The frameless motor of a strut drive needs a body between its gearbox and a rear end shield. With the gearbox's face as datum, the gearbox offers a 40 mm recess 2.3 deep. A ball bearing, 22 across and 6 wide, sits flush with that face and fixes the shaft endwise. The stator, 49.96 across and 22 long, lies from 8 to 30 behind it, and the shield closes the body at 35 with a pilot 2 mm long. Four M4 tie screws run through everything at radius 28.5, at 45° to the leads, which leave the stator sideways near its rear end. Cables loop round outside 74 mm diameter. The motor gives 0.46 N m and sheds about 22 W in its hot windings. Volume: 120 a year.

Stator and front bearing must share one axis, or the rotor's air gap is uneven. I turn the stator's 50 mm bore and the 22.02 mm bearing seat in one chucking, from the open rear end.

The stator stops on a step at 27 mm depth and is bonded there, so its heat goes straight into the 6061-T6 wall. Past the step a 44 mm relief leads to the end wall, where the bearing sits against a 2 mm lip. Its seat is 0.02 mm loose, so the outer ring is bonded in; without the bond nothing in this body would keep it from sliding rearward.

That lip is part of a 39.96 mm pilot, 2 mm high, which centres the body in the gearbox.

The outside is 66 mm. It puts 2.25 mm of metal outside the 4.5 mm tie holes and stays clear of the cable loops; inside them 1.25 mm remains to the bore. The screws clamp endwise, so this thin web carries little.

A notch 8 mm wide and 12 mm deep at the rear lets the leads out.

The part in CadQuery (millimetres):

```python
"""Motor housing. z = 0 is the open rear end; the gearbox's face lies at z = 35, and the leads leave toward +x."""

import cadquery as cq

M4_CLEAR = 4.5  # ISO 273 clearance hole
EDGE = 0.5  # lead-in chamfer
FIT = 0.04  # off a spigot in its bore
DIAGONALS = (45, 135, 225, 315)
DRIVE_D = 66
TIE_R = 28.5
GEAR_PILOT_D = 40
PILOT_H = 2
MOTOR_L = 35
STATOR_D = 50
STATOR_SEAT = 27
STATOR_STEP_D = 44
LEAD_NOTCH_W, LEAD_NOTCH_DEPTH = 8, 12
BALL_D = 22
BALL_T = 6
BALL_LIP_D = 18
BALL_SEAT = BALL_D + 0.02
OUTSIDE = [(DRIVE_D, 0, EDGE), (DRIVE_D, MOTOR_L, EDGE), (GEAR_PILOT_D - FIT, MOTOR_L), (GEAR_PILOT_D - FIT, MOTOR_L + PILOT_H, EDGE)]
BORE = [(STATOR_D, 0, EDGE), (STATOR_D, STATOR_SEAT), (STATOR_STEP_D, STATOR_SEAT), (STATOR_STEP_D, MOTOR_L - BALL_T), (BALL_SEAT, MOTOR_L - BALL_T, EDGE),
        (BALL_SEAT, MOTOR_L), (BALL_LIP_D, MOTOR_L), (BALL_LIP_D, MOTOR_L + PILOT_H)]


def chamfered(outside, bore):
    """The closed outline of a section as (radius, z), its chamfers cut."""
    corners = [(cq.Vector(p[0] / 2, p[1]), p[2] if len(p) > 2 else 0) for p in [*outside, *reversed(bore)]]
    outline = []
    for (before, _), (at, size), (after, _) in zip(corners[-1:] + corners, corners, corners[1:] + corners[:1]):
        outline += [at + (before - at).normalized() * size, at + (after - at).normalized() * size] if size else [at]
    return [(p.x, p.y) for p in outline]


tie_holes = (
    cq.Workplane("XY")
    .polarArray(TIE_R, DIAGONALS[0], 360, len(DIAGONALS))
    .circle(M4_CLEAR / 2)
    .extrude(MOTOR_L)
)
lead_notch = cq.Workplane("XY").box(DRIVE_D, LEAD_NOTCH_W, LEAD_NOTCH_DEPTH, centered=(False, True, False))

housing = (
    cq.Workplane("XZ")
    .polyline(chamfered(OUTSIDE, BORE))
    .close()
    .revolve(360, (0, 0, 0), (0, 1, 0))
    .cut(tie_holes)
    .cut(lead_notch)
)

result = housing
```
